A spindle's inverter needs 256 pulses and one reference mark per turn, read magnetically from this part by a fixed head. It sits on a 70.003 mm shaft journal, clamped between a ring at 0 and a locknut at 18 mm; the journal ends at 11. The head's sensing face is 51.8 mm from the axis. It reads module 0.4 teeth between 14 and 18, across a gap of 0.2, and a single raised mark between 9 and 14. A fixed cap with a 98 bore reaches back to 4. The shaft turns at up to 5,000 rpm in a covered, slightly greasy space. The machine builder takes 500 a year.

The head senses iron passing by, so the wheel is C45 steel. At module 0.4, 256 teeth give a tip diameter of 0.4 × 258 = 103.2, which leaves the 0.2 gap to the head.

Run-out would make that gap pulse. The bore is therefore ground to 70.02, only 0.017 over the journal, and the teeth are hobbed from the finished bore. The ground end faces let the nut clamp the wheel square.

The teeth are 4 wide. Beside them lies a plain track of 100 diameter, 5 wide. It is below the teeth's root of 101.4, so the hob runs clear of it. A 1.05 hole in this track takes a glued 1 mm pin, level with the tooth tips, as the reference mark. The front 9 mm is a slimmer hub of 82, which keeps the rim away from the fixed cap.

The part in CadQuery (millimetres):

```python
"""Encoder wheel."""

import math
import cadquery as cq

CLOSE = 0.02
REAR_D = 70
WHEEL_MODULE, WHEEL_TEETH, WHEEL_L, WHEEL_W, WHEEL_HUB_D, WHEEL_RIM_D = 0.4, 256, 18, 4, 82, 100
TRACK_W, INDEX_D, INDEX_L = 5, 1, 6  # a pin in the plain track beside the teeth is the reference mark
TRACK_Z = WHEEL_L - WHEEL_W - TRACK_W
WHEEL_D = WHEEL_MODULE * (WHEEL_TEETH + 2)
EDGE = 0.5


def polar(r, angle):
    return r * math.cos(math.radians(angle)), r * math.sin(math.radians(angle))


pitch_r, flank = WHEEL_MODULE * WHEEL_TEETH / 2, math.tan(math.radians(20))
side = [(pitch_r + h * WHEEL_MODULE, math.degrees((math.pi / 4 - h * flank) * WHEEL_MODULE / pitch_r)) for h in (-1.25, 1)]
tooth = [(r, -half) for r, half in side] + side[::-1]
teeth = [polar(r, k * 360 / WHEEL_TEETH + a) for k in range(WHEEL_TEETH) for r, a in tooth]

# hub, plain track and toothed rim
wheel = (
    cq.Workplane("XY")
    .circle(WHEEL_HUB_D / 2)
    .extrude(TRACK_Z)
    .faces("<Z")
    .edges()
    .chamfer(EDGE)
    .faces(">Z")
    .workplane()
    .circle(WHEEL_RIM_D / 2)
    .extrude(TRACK_W)
    .faces(">Z")
    .workplane()
    .polyline(teeth)
    .close()
    .extrude(WHEEL_W)
)

# bore, chamfered at both ends
wheel = (
    wheel.faces(">Z")
    .workplane()
    .hole(REAR_D + CLOSE)
    .edges("%CIRCLE")
    .edges(cq.selectors.RadiusNthSelector(0))
    .chamfer(EDGE)
)

# seat of the index pin
index_seat = (
    cq.Workplane("YZ", origin=(WHEEL_D / 2, 0, TRACK_Z + TRACK_W / 2))
    .circle((INDEX_D + 0.05) / 2)
    .extrude(-INDEX_L)
)

result = wheel.cut(index_seat)
```
